Lower half of a toy's solar panel housing, 200,000 a year. Datum: the centre of the seam with the upper half, z up. The upper half is round, 51 mm across.

- **Upper half:** four round pins, 2.08 mm in diameter and 2.6 long, at x ±8, y ±18. A thumb closes them and a fingernail lifts them.
- **Cell:** 33 × 28 × 2 mm, underside at z −0.5. Two foam pads, 9 × 6 × 2 mm, at y ±9, press it up, squeezed by 0.3 mm.
- **Two terminals**, close-wound springs, at x ±9.6: stems of 4.6 mm hang down to z −18.8. Their 5.5 mm heads rest at z −8.6 and go in from above. Children tug at the stems.
- **Mast:** a tongue of 4.6 × 3.2 mm from below, seated at z −10.7. It is solid for 3 mm, with barbs that hook at 7.2. About 30 N.

Leads run inside. It sits in full sun.

The terminals and the tongue need depth in the middle, while the rim needs none. So the shell is half a flattened ball, 51 mm across and 9.6 deep, with a 1.05 mm wall. It is moulded in a UV-stabilised ABS, which the order names, since plain ABS yellows and turns brittle in the sun. The stabiliser hardly alters the shrinkage, so the fits stay.

Four ribs reach under the cell's edges, and their sloping horns centre it. Two flat tables at z −2.2 carry the pads with the asked squeeze. They are cored from below, so they don't sink.

Each terminal has a boss with a stepped bore. The stem passes with play and the head stands on the shoulder, so a tug downwards pulls against solid plastic. Three ribs, 0.08 mm tight, keep the head from rising. Below the shell the boss widens upward by 2.4°, which frees it from the lower mould half. Carried on inside, that slope would leave an undercut of up to 0.09 mm in the upper one, so there the boss narrows upward by 1°.

The pins enter hexagon sockets, 2.2 mm at the mouth for guidance and 2.0 across flats in the last part. A pin grips there on only 0.4 mm, which keeps the force down to a thumb's.

The mast's socket is 7.2 mm deep. It fits closely for the first 3 mm and then widens slightly for the prongs.

CAD program (build123d, mm):

```python
"""Panel bowl, moulded in UV-stabilised ABS."""

import math
from build123d import *

DRAFT = 1  # degrees, on faces along a mould's pull
WALL = 1.2
RIB = 1.1
TIGHT = 0.08  # interference of moulded pegs that are gripped on ribs or on a short band
LEAD_IN = 0.3
CLOSE_PLAY = 0.12  # play on the diameter, around the terminals' stems and in the mouths of sockets
FLOAT = 0.2  # gap under the cell, and its play in length and width at the ledges
SOCKET_DEPTH = 3
PIN_GRIP_L = 0.4  # the band on which a hexagon socket grips its pin
SHOULDER_Z = 48.6
MAST_Z = 17.1
LINK_L = 22.3
TONGUE_W, TONGUE_T, TONGUE_L = 4.6, 3.2, 7.2
TONGUE_SOLID = 3
PANEL_Z, BOWL_WALL, BEZEL_WALL = 98.7, 1.05, 1
PANEL_D = 51
BOWL_H = 9.6
BEZEL_H = 2.5
CELL_W, CELL_L, CELL_T = 33, 28, 2
REST_IN, REST_OUT, REST_HORN_H = 1.8, 1.5, 1.5  # four ribs reach under the cell's edges, and their horns locate it
CELL_Z = BEZEL_H - BEZEL_WALL - CELL_T
PAD_W, PAD_L, PAD_T, PAD_Y = 9, 6, 2, 9  # foam pads under the cell
TABLE_W, TABLE_L = PAD_W + 0.4, PAD_L + 0.8
PAD_SQUEEZE = 0.3  # the pads are squeezed so far, and press the cell up against the upper half
BEZEL_PIN_X, BEZEL_PIN_Y, BEZEL_PIN_D, BEZEL_PIN_L = 8, 18, 2, 2.6
BEZEL_PINS = [(x, y) for x in (-BEZEL_PIN_X, BEZEL_PIN_X) for y in (-BEZEL_PIN_Y, BEZEL_PIN_Y)]
SPRING_X, SPRING_D, SPRING_OUT = 9.6, 4.6, 7.8
SPRING_PITCH = 0.42
SPRING_TURNS = 24
SPRING_HEAD_D = 5.5
SPRING_BOSS_D, SPRING_BOSS_BOTTOM, SPRING_SEAT = 7.2, -11, 2.4
SPRING_BOSS_OUTER_L = 3  # the boss's outer part, which ends within the shell's wall
SPRING_Z = SPRING_BOSS_BOTTOM - SPRING_OUT
SPRING_SHOULDER_Z = SPRING_Z + SPRING_PITCH * (SPRING_TURNS + 0.25)
MAST_SEAT_Z = SHOULDER_Z + MAST_Z + LINK_L - PANEL_Z
ON_FLOOR = (Align.CENTER, Align.CENTER, Align.MIN)
HANGING = (Align.CENTER, Align.CENTER, Align.MAX)
SLOPE = math.tan(math.radians(DRAFT))


def span(x0, x1, y0, y1):
    """A rectangle between those bounds."""
    with BuildSketch() as sketch:
        with Locations(((x0 + x1) / 2, (y0 + y1) / 2)):
            Rectangle(abs(x1 - x0), abs(y1 - y0))
    return sketch.sketch


def bore_cutter(d, z0, z1, mouths):
    """A bore from z0 to z1 with a lead-in at the heights listed in mouths."""
    lead = min(LEAD_IN, d / 6)
    start = [(d / 2 + lead, z0), (d / 2, z0 + lead)] if z0 in mouths else [(d / 2, z0)]
    end = [(d / 2, z1 - lead), (d / 2 + lead, z1)] if z1 in mouths else [(d / 2, z1)]
    with BuildPart() as bore:
        with BuildSketch(Plane.XZ):
            Polygon((0, z0), *start, *end, (0, z1), align=None)
        revolve(axis=Axis.Z)
    return bore.part


def gripping_bore(d, mouth, floor, grip_l):
    """A socket for a solid pin of diameter d. It guides with play; over the last grip_l three narrow ribs are TIGHT on the pin.
    They bed in, so that the grip varies little with the sizes. One rib lies toward -y."""
    r, crest, ramp = (d + CLOSE_PLAY) / 2, (d - TIGHT) / 2, 0.6
    with BuildPart() as ribs:
        with BuildSketch(Plane.XZ):
            Polygon((crest, floor), (crest, floor - grip_l), (r + 0.05, floor - grip_l - ramp), (r + 0.05, floor), align=None)
        revolve(axis=Axis.Z)
        with BuildSketch(Plane.XY.offset(mouth)):
            with PolarLocations(r, 3, -90):
                Rectangle(r, d / 4)
        extrude(amount=floor - mouth, mode=Mode.INTERSECT)
    with BuildPart() as bore:
        add(bore_cutter(2 * r, mouth, floor, [mouth]))
        add(ribs.part, mode=Mode.SUBTRACT)
    return bore.part


def hexagon_socket(across_flats, pin_l):
    """A socket under z = 0 for a round pin that is TIGHT on its flats. It guides with play and grips only a band
    behind the pin's lead-in, so that a thumb pushes the pin home and a fingernail lifts it."""
    band, mouth = pin_l - LEAD_IN - PIN_GRIP_L, across_flats + TIGHT + CLOSE_PLAY
    with BuildPart() as socket:
        for depth, size in ((0, mouth), (band - LEAD_IN, mouth), (band, across_flats), (SOCKET_DEPTH, across_flats)):
            with BuildSketch(Plane.XY.offset(-depth)):
                RegularPolygon(size / 2, 6, major_radius=False)
        loft(ruled=True)
    return socket.part


def bowl_body(inset=0.0):
    """Half a flattened sphere, hanging from z = 0."""
    with BuildPart() as body:
        with BuildSketch(Plane.XZ):
            Ellipse(PANEL_D / 2 - inset, BOWL_H - inset)
            add(span(0, PANEL_D, -PANEL_D, 0), mode=Mode.INTERSECT)
        revolve(axis=Axis.Z)
    return body.part


table_z, seat_top = CELL_Z - PAD_T + PAD_SQUEEZE, SPRING_SHOULDER_Z + SPRING_SEAT
with BuildPart() as inside:
    with BuildSketch(Plane.XY.offset(table_z)):  # a flat table under each foam pad
        with Locations((0, -PAD_Y), (0, PAD_Y)):
            RectangleRounded(TABLE_W, TABLE_L, 0.8)
    extrude(amount=-BOWL_H, taper=-DRAFT)
    with BuildSketch(Plane.XY.offset(CELL_Z + REST_HORN_H)):  # a rib at each edge of the cell
        Rectangle(CELL_W + 2 * REST_OUT, RIB)
        Rectangle(RIB, CELL_L + 2 * REST_OUT)
        Rectangle(CELL_W - 2 * REST_IN, CELL_L - 2 * REST_IN, mode=Mode.SUBTRACT)
    extrude(amount=-BOWL_H, taper=-DRAFT * 0.6)
    with BuildSketch(Plane.XY.offset(CELL_Z - FLOAT)):  # it leaves each a ledge and a sloping horn
        Rectangle(CELL_W + FLOAT, CELL_L + FLOAT)
    extrude(amount=CELL_T, taper=-15, mode=Mode.SUBTRACT)
    with Locations(*BEZEL_PINS):
        Cone(BEZEL_PIN_D / 2 + RIB + BOWL_H * SLOPE, BEZEL_PIN_D / 2 + RIB, BOWL_H, align=HANGING)
    with Locations((-SPRING_X, 0, seat_top), (SPRING_X, 0, seat_top)):  # inside the shell the springs' bosses narrow upward, to leave the upper mould half
        Cone(SPRING_BOSS_D / 2 + 0.2 + BOWL_H * SLOPE, SPRING_BOSS_D / 2 + 0.2, BOWL_H, align=HANGING)
    add(bowl_body(BOWL_WALL / 2) + Cylinder(PANEL_D / 2, BEZEL_H, align=ON_FLOOR, mode=Mode.PRIVATE), mode=Mode.INTERSECT)
with BuildPart() as bowl:
    add(bowl_body())
    add(bowl_body(BOWL_WALL), mode=Mode.SUBTRACT)
    add(inside.part)
    with BuildSketch(Plane.XY.offset(table_z - BOWL_WALL)):  # the tables are cored from below
        with Locations((0, -PAD_Y), (0, PAD_Y)):
            RectangleRounded(TABLE_W - 2 * BOWL_WALL, TABLE_L - 2 * BOWL_WALL, 0.4)
    extrude(amount=-BOWL_H, taper=-DRAFT, mode=Mode.SUBTRACT)
    with Locations(*BEZEL_PINS):  # hexagon sockets for the bezel's pins
        add(hexagon_socket(BEZEL_PIN_D, BEZEL_PIN_L), mode=Mode.SUBTRACT)
    with Locations((-SPRING_X, 0, SPRING_BOSS_BOTTOM), (SPRING_X, 0, SPRING_BOSS_BOTTOM)):
        Cone(SPRING_BOSS_D / 2, SPRING_BOSS_D / 2 + 0.125, SPRING_BOSS_OUTER_L, align=ON_FLOOR)  # below the shell they widen upward
    fillet(bowl.edges().group_by(Axis.Z)[0], 0.4)
    with Locations(*[Pos(x, 0) * Rot(180, 0, 0) for x in (-SPRING_X, SPRING_X)]):  # a spring's stem passes freely; its head is gripped on a shoulder
        add(gripping_bore(SPRING_HEAD_D, -seat_top, -SPRING_SHOULDER_Z, SPRING_SEAT / 2), mode=Mode.SUBTRACT)
        stem_r = (SPRING_D + CLOSE_PLAY) / 2
        Cone(stem_r - SPRING_BOSS_BOTTOM * SLOPE * 0.6, stem_r, -SPRING_BOSS_BOTTOM, align=ON_FLOOR, mode=Mode.SUBTRACT)
    with BuildSketch(Plane.XY.offset(MAST_SEAT_Z)):  # socket for the mast link's tongue
        RectangleRounded(TONGUE_W + 2 * WALL + 0.4, TONGUE_T + 2 * WALL + 0.4, 0.8)
    extrude(amount=TONGUE_L, taper=DRAFT * 0.6)
    with BuildSketch(Plane.XY.offset(MAST_SEAT_Z)):
        Rectangle(TONGUE_W, TONGUE_T)
    extrude(amount=TONGUE_SOLID, mode=Mode.SUBTRACT)
    with BuildSketch(Plane.XY.offset(MAST_SEAT_Z + TONGUE_SOLID)):
        Rectangle(TONGUE_W, TONGUE_T)
    extrude(amount=TONGUE_L - TONGUE_SOLID, taper=-DRAFT * 0.6, mode=Mode.SUBTRACT)

result = bowl.part
```
